This housing covers the input gears of a robot's swivel drive and carries its motor upright. Heights are from the turret's pad, 486 mm across, which can be tapped; the deck beyond lies 10 mm lower. On the pad sits the reducer's flange, 370 mm across and 30 mm thick, up to 0.4 mm off its nominal centre. Eight M12 screws on a 336 mm circle hold it, with heads up to 42 mm high. Above it turns a wheel of 248 mm diameter, from 101 to 141 mm high, with a screw head up to 167 mm in the middle. The motor's axis is 160 mm from the reducer's. The motor has a 220 mm square flange, a 200 mm pilot and four M12 screws on a 235 mm circle, and its pinion's teeth hang 105 to 150 mm below the flange, with a washer and a screw head under them down to 170 mm. It weighs 56 kg, and the teeth push with up to 2.6 kN. The inside holds grease; outside there is dust and hose water. We make 30 a year.

The gears need a true 160 mm between centres, so the housing locates on the reducer itself. A 370 mm seat, 32 mm deep, fits over its flange, and the motor's 200 mm pilot bore is machined in the same casting. The seven M12 holes in the foot are 13.5 mm, which lets the housing follow the reducer's 0.4 mm shift.

The motor face stands 248 mm high. That puts the pinion's teeth at 98 to 143 mm, covering the wheel on both sides. The roof inside rises to 172 mm at the centre and clears the screw head by 5 mm.

A dome joined to a round pedestal suits a sand casting in grey iron, which is stiff under the motor and cheap at 30 a year. The foot has no screws on the motor's side, where the pedestal stands. Its top comes rough from the mould, and on that the seven screw heads could seat unevenly and work loose. So the foot is 24 mm thick once its underside is milled, and a spot face 25 mm across and 2 mm deep at each hole gives the 18 mm head a flat seat at 22 mm. The spot faces run out through the foot's edge, which leaves no thin rim beside the heads. O-ring grooves lie under the foot and the motor, and two M16 × 1.5 ports, one above the other, drain and fill the grease.

The model, in build123d:

```python
"""Swivel housing."""

import functools
import math
from collections import namedtuple
from build123d import *

DRAFT = math.tan(math.radians(1.2))
STOCK = 4  # on milled faces
LEAD = 1  # lead-in chamfer
BEVEL = 1.5
PITCH = {3: 0.5, 4: 0.7, 5: 0.8, 6: 1, 8: 1.25, 10: 1.5, 12: 1.75, 16: 2, 20: 2.5, 24: 3, 36: 2}
CLEARANCE = {3: 3.4, 4: 4.5, 5: 5.5, 6: 6.6, 8: 9, 10: 11, 12: 13.5, 16: 17.5, 20: 22}
TAP_DRILL = {3: 2.5, 4: 3.3, 5: 4.2, 6: 5, 8: 6.8, 10: 8.5, 12: 10.2, 16: 14, 20: 17.5, 24: 21, 36: 34}
COUNTERBORE = {6: 11, 8: 15, 10: 18, 12: 20, 16: 26}
POINT = math.tan(math.radians(31))  # of a 118 degree drill
GROOVE_WIDTH = 4
GROOVE_DEPTH = 2.3
DOWEL, DOWEL_LENGTH = 16, 40  # ISO 2338
SLOT_WIDTH, SLOT_RUN, SLOT_DEPTH = DOWEL + 0.1, 1.5, DOWEL_LENGTH / 2 + 2  # for a dowel beside a pilot or another dowel
GREASE_PLUG = (16, 10, 8)
MOTOR_AT = 235
MOTOR_TURN = -100
MODULE, PINION_TEETH, WHEEL_TEETH = 4, 20, 60
MOTOR_OFFSET = MODULE * (PINION_TEETH + WHEEL_TEETH) / 2
Gear = namedtuple("Gear", "module teeth width length hub bore key ways backlash", defaults=(1, 0.04))  # teeth on z = 0, the hub above them; backlash in modules
MOTOR_PINION = Gear(MODULE, PINION_TEETH, 45, 80, 66, 42, (12, 3.3))
Washer = namedtuple("Washer", "d t screw")
PINION_WASHER = Washer(56, 8, 12)
Reducer = namedtuple("Reducer", "ratio output length front body flange flange_z flange_t rear circle screw screws wheel_z o_ring eccentric", defaults=(0,))
SWIVEL_RV = Reducer(41, 240, 130, 5, 300, 370, 70, 30, 280, 336, 12, 8, 171, 306, 0.2)  # its pilot is eccentric: turning the case from screw hole to screw hole sets the backlash of another pinion, on the reducer's output below the deck
Motor = namedtuple("Motor", "side flange_t pilot circle screw frame brake encoder encoder_d shoulder pinion washer plugs")
BIG_MOTOR = Motor(220, 22, 200, 235, 12, 270, 100, 60, 120, 35, MOTOR_PINION, PINION_WASHER, (-10, 26))
HOUSING_R, HOUSING_FOOT, HOUSING_H, PEDESTAL_R, PEDESTAL_H = 240, 22, 187, 140, 248
SPOT_D, SPOT_T = 25, 2  # spot faces in the foot's cast top, down to HOUSING_FOOT, where the screw heads bear


def level(way, z, x=0, y=0):
    """A plane that looks up (1) or down (-1)."""
    return Plane((x, y, z), x_dir=(1, 0, 0), z_dir=(0, 0, way))


def within(plane, x=0, y=0, z=0, turn=0, flip=False):
    """The plane shifted, turned about its normal and perhaps turned over, all in its own axes."""
    return Plane(plane.location * Pos(x, y, z) * Rot(0, 0, turn) * Rot(180 * flip, 0, 0))


def polar(radius, angle):
    return radius * math.cos(math.radians(angle)), radius * math.sin(math.radians(angle))


def radial(angle, r, z):
    """A plane that looks away from the z axis."""
    return Plane((*polar(r, angle), z), x_dir=(*polar(1, angle + 90), 0), z_dir=(*polar(1, angle), 0))


def circle_of(d, count, start=None):
    """Evenly spaced points on a circle, half a step off the x axis unless start says otherwise."""
    return [polar(d / 2, (180 / count if start is None else start) + 360 * k / count) for k in range(count)]


def belt(circles, inset=0):
    """The outline that runs anticlockwise round circles (x, y, radius); a negative radius is a hollow."""
    circles, runs, edges = [(Vector(x, y), r - inset) for x, y, r in circles], [], []
    for (a, ra), (b, rb) in zip(circles, circles[1:] + circles[:1]):
        heading = math.atan2((b - a).Y, (b - a).X) - math.asin((rb - ra) / (b - a).length)
        left = Vector(-math.sin(heading), math.cos(heading))
        runs.append((a - left * ra, b - left * rb))
    for (p, q), (onward, _) in zip(runs, runs[1:] + runs[:1]):
        edges.append(Edge.make_line(p, q))
        if (onward - q).length > 1e-6:
            edges.append(Edge.make_tangent_arc(q, q - p, onward))
    return Wire(edges)


def corners(points):
    """The circles that round a polygon's corners (x, y) or (x, y, radius); a negative radius is a chamfer."""
    spots, circles = [Vector(*p[:2]) for p in points], []
    for k, (spot, point) in enumerate(zip(spots, points)):
        back, on, r = (spots[k - 1] - spot).normalized(), (spots[(k + 1) % len(spots)] - spot).normalized(), (*point, 0)[2]
        if r < 0:
            circles += [(p.X, p.Y, 0) for p in (spot - back * r, spot - on * r)]
        else:
            centre = spot + (back + on) * (r / abs(back.cross(on).Z)) if r else spot
            circles.append((centre.X, centre.Y, math.copysign(r, on.cross(back).Z)))
    return circles


def oblong(w, h, r, x=0, y=0):
    return [(x + i * (w / 2 - r), y + j * (h / 2 - r), r) for i, j in ((1, -1), (1, 1), (-1, 1), (-1, -1))]


def prism(at, circles, low, high):
    """An outline drawn straight along the plane's normal."""
    return Solid.extrude(Face(belt(circles)).moved(at.location * Pos(0, 0, low)), at.z_dir * (high - low))


def turned(at, profile):
    """A body of revolution about the plane's normal, from the corners of its half section."""
    return Solid.revolve(Face(belt(corners(profile))).moved(Plane.XZ.location), 360, Axis.Z).moved(at.location)


def barrel(at, d, low, high, bore=0):
    return turned(at, [(bore / 2, low), (d / 2, low), (d / 2, high), (bore / 2, high)])


def boss(at, r, low, high, edge=0):
    """A cast round boss, widest in the plane."""
    waist = [(r, 0)] if low < 0 < high else []
    return turned(at, [(0, low), (r - abs(low) * DRAFT, low, -edge * bool(low)), *waist, (r - abs(high) * DRAFT, high, -edge * bool(high)), (0, high)])


class Faced(namedtuple("Faced", "at d open stock", defaults=(0, STOCK))):
    """A round face, of diameter d round an opening."""

    def solids(self):
        return [barrel(self.at, self.d + 2, 0, self.stock + 1)]


class Land(namedtuple("Land", "at d island")):
    """A ring face round a boss."""

    def solids(self):
        return [barrel(self.at, self.d + 2, 0, STOCK + 1, self.island)]


class Pad(namedtuple("Pad", "at w h stock", defaults=(STOCK,))):
    """An oblong face."""

    def solids(self):
        return [prism(self.at, oblong(self.w, self.h, 0), 0, self.stock + 1)]


class Bore(namedtuple("Bore", "at d depth cored lead stock", defaults=(LEAD, 0))):
    """A seat, opened from the cored diameter, with a lead-in; stock is what stands above its mouth."""

    def solids(self):
        r = self.d / 2
        mouth = [(r, -self.lead), (r + self.lead, 0)] if self.lead else [(r, self.stock)]
        return [turned(self.at, [(0, -self.depth), (r, -self.depth), *mouth, (0, self.stock)])]


class Spigot(namedtuple("Spigot", "at d depth outer")):
    """A pilot of diameter d, and the shoulder round it."""

    def solids(self):
        r, out = self.d / 2, self.outer / 2 + 1
        return [turned(self.at, [(r, -self.depth), (out, -self.depth), (out, 0), (r - LEAD, 0), (r, -LEAD)])]


class Seat(Bore):
    """A ground bore: for a bearing's outer ring, a drive's pilot, or a shaft that runs through a fork."""


class Groove(namedtuple("Groove", "at d")):
    """For a face O-ring of bore d."""

    def solids(self):
        return [barrel(self.at, self.d + 2 * GROOVE_WIDTH, -GROOVE_DEPTH, 0, self.d)]


class Ledge(namedtuple("Ledge", "at length depth")):
    """One pass of a 20 mm cutter along the plane's y, which trues the back of a flange."""

    def solids(self):
        return [prism(self.at, oblong(20, self.length, 0), -self.depth, 0)]


class Slot(namedtuple("Slot", "at radius angle")):
    """For a dowel that only clocks a piece, which a pilot or another dowel locates: it fits across, and has room along the radius."""

    @property
    def plane(self):
        return within(self.at, *polar(self.radius, self.angle), turn=self.angle)

    def solids(self):
        return [prism(self.plane, [(way * SLOT_RUN, 0, SLOT_WIDTH / 2) for way in (-1, 1)], -SLOT_DEPTH, 0)]


class Bevel(namedtuple("Bevel", "at length")):
    """A chamfer on an edge along the plane's y; its x points off the metal."""

    def solids(self):
        return [prism(Plane(self.at.origin, self.at.x_dir, -self.at.y_dir), corners([(-BEVEL - STOCK - 1, STOCK + 1), (1, -BEVEL - 1), (1, STOCK + 1)]), -self.length / 2, self.length / 2)]


class Holes(namedtuple("Holes", "kind at points size depth through mouth", defaults=(False, 0))):
    """A pattern of holes: "tapped" (depth of thread), "clear" or "sunk" for a screw of that size, "drilled" or "reamed". mouth is a chamfer."""

    @property
    def drill(self):
        return {"tapped": TAP_DRILL, "clear": CLEARANCE, "sunk": CLEARANCE}.get(self.kind, {}).get(self.size) or self.size - 0.2 * (self.kind == "reamed")

    @property
    def pitch(self):
        return PITCH.get(self.size, 0)

    @property
    def drilled(self):
        """How deep the drill's full diameter goes."""
        return self.depth + (3 * self.pitch if self.kind == "tapped" else 2)

    @property
    def sized(self):
        """How deep the tap or the reamer goes."""
        return self.depth if self.kind == "tapped" else self.drilled

    def solids(self):
        r = self.drill / 2
        tip = [(0, -self.drilled - r * POINT), (r, -self.drilled)]
        if self.kind in ("tapped", "reamed"):
            wall = [(0, -self.depth - 1), (self.size / 2, -self.depth - 1), (self.size / 2, 0)] if self.through else [*tip, *[(r, -self.depth)] * (self.kind == "tapped"), (self.size / 2, -self.sized), (self.size / 2, 0)]
        elif self.kind == "sunk":
            wall = [*tip, (r, -self.size - 1), (COUNTERBORE[self.size] / 2, -self.size - 1), (COUNTERBORE[self.size] / 2, 0)]
        else:
            wall = [*tip, (r, 0)]
        if self.mouth:
            wall[-1:] = [(wall[-1][0], -self.mouth), (wall[-1][0] + self.mouth, 0)]
        hole = turned(Plane.XY, [*wall, (0, 0)])
        return [hole.moved(self.at.location * Pos(x, y)) for x, y in self.points]


class FineHoles(Holes):
    """Tapped for glands and plugs."""

    pitch = 1.5

    @property
    def drill(self):
        return self.size - self.pitch


def machine(features):
    """Takes the features off the part that is being built: faces, then seats, then holes."""
    for pad in [feature for feature in features if isinstance(feature, Pad)]:
        add(pad.solids(), mode=Mode.SUBTRACT)
    for kinds in ((Faced, Land), (Bore, Spigot, Groove, Ledge), (Holes, Slot, Bevel)):
        if cuts := [cut for feature in features if isinstance(feature, kinds) for cut in feature.solids()]:
            add(cuts, mode=Mode.SUBTRACT)


def thread_depth(screw):
    return 2 * screw + 2


def motor_seats(at, m, wall):
    """A servo motor's pilot bore, O-ring groove and four blind tapped holes."""
    return [Seat(at, m.pilot, wall + 1, m.pilot - 2 * STOCK), Groove(at, m.pilot + 6), Holes("tapped", at, circle_of(m.circle, 4), m.screw, min(thread_depth(m.screw), wall - 10))]


HOUSING_SCREWS = [polar(HOUSING_R - 14, a) for a in (50, 93, 137, 180, 223, 267, 310)]
PEDESTAL = within(level(1, PEDESTAL_H, MOTOR_OFFSET), turn=MOTOR_TURN - MOTOR_AT)
HOUSING_PORTS = [radial(158, HOUSING_R - 29, z) for z in (42, 110)]  # drain and fill


@functools.cache
def housing_skin():
    r = HOUSING_R - 30
    with BuildPart() as housing:
        add(turned(Plane.XY, [(0, -STOCK), (HOUSING_R, -STOCK), (HOUSING_R - 1, HOUSING_FOOT + SPOT_T, -3), (r, HOUSING_FOOT + SPOT_T, -3), (r - 3, HOUSING_H - 28, 45), (50, HOUSING_H, 60), (0, HOUSING_H)]))
        add(boss(level(1, -STOCK, MOTOR_OFFSET), PEDESTAL_R + 3, 0, PEDESTAL_H + 2 * STOCK, STOCK + BEVEL))
    return housing.part


def housing_cores():
    r = SWIVEL_RV.flange / 2 - STOCK
    return [turned(Plane.XY, [(0, -50), (r, -50), (r, HOUSING_H - 40, -14), (45, HOUSING_H - 15), (0, HOUSING_H - 15)]),
            turned(PEDESTAL, [(0, 60 - PEDESTAL_H), (110, 60 - PEDESTAL_H, -14), (110, -50), (96, -42), (96, 50), (0, 50)])]


HOUSING_CUTS = [Faced(level(-1, 0), 2 * (MOTOR_OFFSET + PEDESTAL_R + 4), 360), Seat(level(-1, 0), SWIVEL_RV.flange, SWIVEL_RV.flange_t + 2, 362), Groove(level(-1, 0), 390),
                Faced(PEDESTAL, 2 * PEDESTAL_R, 190), *motor_seats(PEDESTAL, BIG_MOTOR, 50), Holes("clear", level(-1, 0), [(x, -y) for x, y in HOUSING_SCREWS], 12, HOUSING_FOOT),
                *[Bore(level(1, HOUSING_FOOT, x, y), SPOT_D, 0, 0, 0, SPOT_T + 1) for x, y in HOUSING_SCREWS],
                *[FineHoles("tapped", at, [(0, 0)], GREASE_PLUG[0], 32, True) for at in HOUSING_PORTS]]
skin = housing_skin()
cores = housing_cores()
features = HOUSING_CUTS

with BuildPart() as piece:
    add(skin)
    for core in cores:
        add(core, mode=Mode.SUBTRACT)
    machine(features)

result = piece.part
```
